Foot and head rails for a robot's welded steel frame: two below, two above, 48 a year. I want one pattern for all four.

Measure from the rail's middle. Two upright 20 mm square steel tubes are welded to it, centred 130 mm to either side. A flat aluminium plate lies against its other face, held by M5 screws at ±50 and ±100 mm on the centreline; they enter through the plate, and nobody can reach a nut.

Above, a 128 mm gear turns beside the rail, its axis square to the plate and 66 mm from the rail's centreline. The gear's top face is level with the rail's underside, and a raised disc on it, 103 mm across, stands 4 mm higher. Keep 1.5 mm clear of the gear's rim in plan.

A knock on the robot's head pulls on one tube with 290 N. Indoors, painted with the frame.

The rail must weld to steel tube and hold threads, so it is S235 flat, 300 × 30 × 5 mm, laser-cut and tapped M5. The 5 mm gives six turns of thread, enough without a nut. The threads are plugged while the frame is powder-coated.

The ends run 10 mm past the tubes, which leaves a ledge for the weld. The pull of 290 N acts 30 mm from the nearest screw. Across the hole the section modulus is 25 × 5² / 6 = 104 mm³, so the stress is 84 MPa, about a third of yield.

The gear would foul a straight rail, so an arc of 66 mm radius is cut from one edge. It clears the gear's 64 mm radius by 2 mm and leaves 15 mm of width in the middle, between the inner screws, where little load passes. The lower rails carry the same arc unused, which keeps one pattern.

CAD program (CadQuery, mm):

```python
"""Frame bar."""

import cadquery as cq

y = 66
bar = (300, 30, 5)
screws = (-100, -50, 50, 100)
module = 2
teeth = 62

result = (
    cq.Workplane("XY")
    .box(*bar, centered=(True, True, False))
    .edges("|Z")
    .fillet(4)
    .pushPoints([(x, 0) for x in screws])
    .circle(5 / 2)
    .cutBlind(bar[2])
    .pushPoints([(0, -y)])
    .circle(module * (teeth + 4) / 2)
    .cutBlind(bar[2])  # a bay for the waist gear
)
```
